Under the lever of a hoist runs a sprung steel rod that sets lifting, neutral or lowering. The user needs something to grip on its end.

- Rod: 10 mm in diameter, with a 3 mm cross hole 11 mm from its end. At lifting and at lowering the hole stands square to the lever's underside.
- Use: pull it back 12 mm against a spring of 17 N or more, turn it by a quarter or half turn, and let go. Gloved or wet fingers must manage it.
- The position must be seen and felt.
- The lever's underside is 6 mm from the rod's axis. A recess in it, 21 mm wide, goes to 9.5 mm from the axis.
- The recess ends 27 mm behind the cross hole, and the 12 mm of travel has to fit into that.
- Outdoors, and knocked about. 2,000 a year.

A smooth barrel would slip in a wet glove, so the grip is a barrel with a thumb piece on one side. I cast it in aluminium A356 in a steel die, parted along its axis, and paint it red so that it is found at once.

The barrel is 16 mm in diameter, which turns in the recess with 1.5 mm above it. It is 30 mm long with the cross hole at its middle; pulled back 12 mm, its end comes right up to the end of the recess (15 + 12 = 27 mm). A cast recess that is a little short stops it sooner, which does no harm: the rod can turn from 9.5 mm on. The thumb piece reaches 18 mm from the axis and is 4 mm thick. It lies sideways at lifting and at lowering, 4 mm clear of the lever's underside, and points away from the lever at neutral, so a finger can read it.

The bore is 10.1 mm and blind, 26.5 mm deep, which covers the rod's end. One 3 mm cross pin takes both the pull and the turning.

The cross hole runs through the axis, as the rod's does, so the selector also goes on the rod half a turn out, and lifting and lowering then change sides. It must be pinned with the thumb piece on the same side as the square face of the rod's tip, which drives, and each hoist must be tried both ways before it leaves.

CAD program (FreeCAD, mm):

```python
"""Selector, as it stands at lifting.

x runs back along the rod's axis from the barrel's front end, 15 mm before the cross hole; z points to the lever.
"""

import math

import FreeCAD as App
import Part
from FreeCAD import Vector

ROD_D = 10
ROD_PIN_D = 3
SELECTOR_L = 30
SELECTOR_R = 8


def selector_casting():
    profile = Part.makePolygon([
        Vector(-0.3, 0, 0),
        Vector(0, SELECTOR_R - 1.5, 0),
        Vector(1.5, SELECTOR_R, 0),
        Vector(SELECTOR_L - 0.5, SELECTOR_R, 0),
        Vector(SELECTOR_L, SELECTOR_R - 0.5, 0),
        Vector(SELECTOR_L + 0.3, 0, 0),
        Vector(-0.3, 0, 0),
    ])
    selector = Part.Face(profile).revolve(Vector(0, 0, 0), Vector(1, 0, 0), 360)
    # thumb piece
    outline = Part.Face(Part.makePolygon([
        Vector(9, -2, 0),
        Vector(14, -12, 0),
        Vector(22, -12, 0),
        Vector(22, -2, 0),
        Vector(9, -2, 0),
    ]))
    middle = outline.makeOffset2D(6).Wires[0]
    top = outline.makeOffset2D(6 - 2 * math.tan(math.radians(5))).Wires[0]
    top.translate(Vector(0, 0, 2))
    thumb = Part.makeLoft([middle, top], True, True)
    other_half = thumb.mirror(Vector(0, 0, 0), Vector(0, 0, 1))
    return selector.multiFuse([thumb, other_half]).removeSplitter()


rod_bore = Part.makeCylinder(
    (ROD_D + 0.1) / 2, SELECTOR_L - 3.5 + 1, Vector(-1, 0, 0), Vector(1, 0, 0)
)
pin_bore = Part.makeCylinder(
    ROD_PIN_D / 2, 2 * (SELECTOR_R + 1), Vector(SELECTOR_L / 2, 0, -SELECTOR_R - 1)
)

result = selector_casting().cut(rod_bore).cut(pin_bore)
Part.show(result)
```
